This ring joins a robot's last joint to its tool body. Datum: the face where the joint's flange lands, z positive toward the tool; angles run counterclockwise as seen from the joint.

- Joint flange: 70.9 mm across, to be centred over 5 mm (z = −5 to 0). Ten M3 screws on a 62 mm circle at ±30°, ±60°, ±90°, ±120° and ±150° reach 5 mm past the face.
- A radial M2.5 screw at 0°, z = −2.6, has a 4.5 mm head outside the flange.
- Tool body: 75 mm across; recess 71 mm H8, 2 mm deep, floor at z = 7. Ten M2.5 threads on a 63 mm circle at 15°, 45°, 105°, 135°, 165°, 195°, 225°, 285°, 315° and 345°.
- Wires and plugs need a 40 mm opening.
- A rubber seal bears on the rim at z = −5.
- Load: 34 N m in any direction. IP54.
- 3,000 a year.

Everything here is round except the holes and one notch, so the ring is turned from aluminium 6061-T6, then drilled, milled and anodised black.

The web is 7 mm thick between the two seats. The M3 screws get 5 mm of thread, 1.7 times their diameter. With none at 0° and 180°, the ten count as only four at full radius about the weaker axis, so a tilt of 34 N m puts less than 34 / (4 × 0.031) = 274 N on the worst one.

The screws to the tool body go in from the joint's side and are countersunk, because the joint's flange must land flat on them. They lie between the M3 threads, with 3.7 mm of metal left from countersink to thread.

A 70.9 mm spigot centres the ring in the tool body. Its outer shoulder stays 0.2 mm clear, so the ring seats on the recess floor alone. Toward the joint, a 2 mm rim round a 71 mm recess centres the flange and carries the seal. A 4.6 mm notch lets the radial screw's head through. The bore is 45 mm.

The notch also cuts through the face that the seal bears on. A closed hole of the same width would leave only 0.1 mm of metal between it and that face. The round head stops 0.15 mm short of the face and leaves the notch's two corners open beside it, so the screw alone would miss IP54 at 0°. Once it is tight, the notch is therefore filled round and under the head with silicone sealant, wiped level with the rim. The sealant is a neutral-cure one, which doesn't corrode the metal. The seal goes on when it has cured, and then bears on an unbroken face. Whoever undoes the joint cuts the sealant out, and fills the notch afresh afterwards.

CAD program (FreeCAD, mm):

```python
"""Tool coupling ring.
Here z runs toward the joint, and the face where the joint's flange lands lies at z = -57: the brief's z is -57 minus this one."""

import FreeCAD as App
import Part
from FreeCAD import Vector
from math import cos, hypot, radians, sin

CLEAR = {2: 2.4, 2.5: 2.9, 3: 3.4, 4: 4.5, 5: 5.5, 8: 8.5}
HEAD = {2: 3.8, 2.5: 4.5, 3: 5.5, 4: 7, 5: 8.5, 8: 13}
COUPLING_PLAY = 0.05
LEAD = 0.4  # lead-in chamfer


class SMALL:
    recess_d = 71
    recess = 5
    mate = -57
    coupling = 3
    coupling_pcd = 62
    locator = 2.5


COUPLING_ANGLES = [side * a for side in (1, -1) for a in range(30, 151, 30)]
TOOL_D = 75
TOOL_SPLIT = -62
TOOL_STEP = 2
TOOL_RING_BORE = 45
TOOL_SCREW_PCD, TOOL_SCREW_ANGLES = 63, (15, 45, 105, 135, 165, 195, 225, 285, 315, 345)


def polar(r, angle):
    return r * cos(radians(angle)), r * sin(radians(angle))


def circle_of(pcd, angles):
    return [polar(pcd / 2, a) for a in angles]


def chamfered(points):
    """An outline whose corners (r, z, c) are broken by c."""
    out = []
    for k, (r, z, *c) in enumerate(points):
        if not c:
            out.append((r, z))
            continue
        for r1, z1, *_ in (points[k - 1], points[(k + 1) % len(points)]):
            step = c[0] / hypot(r1 - r, z1 - z)
            out.append((r + (r1 - r) * step, z + (z1 - z) * step))
    return out


def half_section(points):
    """The sketch of a round piece from its (r, z) corners."""
    corners = [Vector(r, 0, z) for r, z in chamfered(points)]
    return Part.Face(Part.makePolygon(corners + corners[:1]))


TOOL_SEAT = TOOL_SPLIT - TOOL_STEP
TOOL_RING_PROFILE = [(TOOL_RING_BORE / 2, TOOL_SEAT, LEAD), (SMALL.recess_d / 2 - COUPLING_PLAY, TOOL_SEAT, LEAD), (SMALL.recess_d / 2 - COUPLING_PLAY, TOOL_SPLIT + 0.2),
                     (TOOL_D / 2, TOOL_SPLIT + 0.2, 0.2), (TOOL_D / 2, SMALL.mate + SMALL.recess, 0.2), (SMALL.recess_d / 2, SMALL.mate + SMALL.recess, LEAD),
                     (SMALL.recess_d / 2, SMALL.mate), (TOOL_RING_BORE / 2, SMALL.mate, LEAD)]

DOWN = Vector(0, 0, -1)

part = half_section(TOOL_RING_PROFILE).revolve(Vector(0, 0, 0), Vector(0, 0, 1), 360)

depth = SMALL.mate - TOOL_SEAT
cutters = [Part.makeCylinder(SMALL.coupling / 2, depth, Vector(x, y, SMALL.mate), DOWN)
           for x, y in circle_of(SMALL.coupling_pcd, COUPLING_ANGLES)]

half = HEAD[SMALL.locator] / 2 + 0.05  # the notch is filled round the screw's head with silicone sealant, level with the rim
cutters.append(Part.makeBox(TOOL_D - SMALL.coupling_pcd / 2, 2 * half, -SMALL.mate,
                            Vector(SMALL.coupling_pcd / 2, -half, SMALL.mate)))

for x, y in circle_of(TOOL_SCREW_PCD, TOOL_SCREW_ANGLES):
    top = Vector(x, y, SMALL.mate)
    cutters.append(Part.makeCylinder(CLEAR[2.5] / 2, depth + 1, top, DOWN))
    cutters.append(Part.makeCone(3, 0, 3, top, DOWN))

for cutter in cutters:
    part = part.cut(cutter)

result = part.removeSplitter()
Part.show(result)
```
